Four brackets inside a towing robot's side walls each hold one side of a drive unit, whose 8 mm top plate is pulled up against the bracket's underside. Taking the wall's inner face and the unit's centre line as datum, the plate has M8 threads 34 mm from the wall and 60 mm either side, and a clearance hole 44 mm from the wall on the centre line. An M8 lifting eye must screw in above that hole. The robot weighs about 200 kg and hangs on four upright slings, though two may briefly take it all. There are 22 mm between the plate's top and the lid. Directly under the lid a deck rail, 20 mm wide and 6 mm thick, runs along the wall, and the lifting eye must turn clear of it. 800 brackets are needed a year.

Hoisting sets the size. If two slings carry everything, one eye pulls with 981 N at 44 mm from the wall. A plate 170 mm long and 8 mm thick has a section modulus of 170 × 8² / 6 = 1,813 mm³, so the stress at the weld is about 24 MPa.

I laser-cut it from S235, which welds straight to the wall. The 8 mm also gives the eye bolt a full thread depth of one diameter. The two outer holes are 9 mm clearance holes, so the unit's screws go in from above and pull its plate up. An M8 head, 8 mm high, fits under the lid with 6 mm left. The bracket reaches 56 mm in from the wall, which leaves 12 mm of plate beyond the eye's centre. Its two free corners are rounded at 8 mm.

The part in build123d (millimetres):

```python
"""Ledge."""

from build123d import *

HALF_WIDTH = 210
WALL = 3
INSIDE = HALF_WIDTH - WALL
PLATE = 8
CLEAR = {3: 3.4, 4: 4.5, 5: 5.5, 6: 6.6, 8: 9}  # clearance holes, ISO 273
TOP_PLATE_FROM = -85
LEDGE_W, LEDGE_X, EYE_X = 56, 173, 163  # an eye bolt's ring of 36 turns 6 clear of the deck rail
LEDGE_SCREWS = [(x, y) for x in (-LEDGE_X, LEDGE_X) for y in (-60, 60)]

with BuildPart() as ledge:
    with BuildSketch() as outline:
        Rectangle(LEDGE_W, -2 * TOP_PLATE_FROM, align=(Align.MAX, Align.CENTER))
        fillet(outline.vertices().group_by(Axis.X)[0], 8)
    extrude(amount=PLATE)
    with Locations(*[(x - INSIDE, y) for x, y in LEDGE_SCREWS if x > 0]):
        Hole(CLEAR[8] / 2)
    with Locations((EYE_X - INSIDE, 0)):
        Hole(8 / 2)  # takes a DIN 580 M8 eye bolt (140 kg) when the tug is hoisted on upright slings

result = ledge.part
```
